One end of each intermediate pinion in a hoist turns in the side plate, and the plate needs a bearing there. The difficulty is a neighbour.

- Plate: 5 mm thick, hole 14 mm. The bush may not stand out of its inner face.
- Pinion journal: 11.93 mm, reaching almost to the inner face. The teeth beside it are 20.25 mm over the tips.
- A ball bearing of 62 mm outside diameter sits 40 mm from the pinion's axis and stands 5.1 mm out of the plate's outer face. Neither bush nor teeth may touch it.
- Load on this end: 4.4 kN, 5.5 on test, at about 13 turns a minute, greased on assembly.
- 6,000 a year.

The teeth reach 10.1 mm from the pinion's axis, but the ball bearing leaves only 9 mm. They therefore have to start beyond the bearing's face, 5.1 mm out. I let the bush do that with a flange 5.5 mm thick. The flange itself has to pass beside the bearing, so it is only 17 mm across, which leaves 0.5 mm.

The thick flange also lengthens the bore to 10.5 mm, twice what the plate alone would give. On test the journal presses with 5.5 kN over 12 x 10.1 mm, about 45 MPa. Phosphor bronze takes that at this crawling speed with grease.

In the plate the wall is 1 mm, and the outside is 14.03 mm for a press fit. The shape is two plain steps and a hole, turned from bar.

The model, in FreeCAD:

```python
"""Gear bush. Its narrow flange stands beside the ball bearing, and keeps the pinion off it.

Z runs outward along the pinion's axis; the plate's inner face is at Z = 20 and its outer face at Z = 25.
"""

import FreeCAD as App
import Part
from FreeCAD import Vector

GAP, PLATE_T = 40, 5
FACE = GAP / 2 + PLATE_T
PRESS = 0.03
BUSH = (12, 14, 7)
BUSH_FLANGE = (17, 5.5)

GEAR_BUSH = [(BUSH[1] + PRESS, FACE), (BUSH_FLANGE[0], FACE + BUSH_FLANGE[1])]

steps = []
for start, (d, end) in zip((GAP / 2, FACE), GEAR_BUSH):
    steps.append(Part.makeCylinder(d / 2, end - start, Vector(0, 0, start)))

bore = Part.makeCylinder(BUSH[0] / 2, FACE + BUSH_FLANGE[1] + 1)
bush = steps[0].fuse(steps[1]).cut(bore)

result = bush
Part.show(result)
```
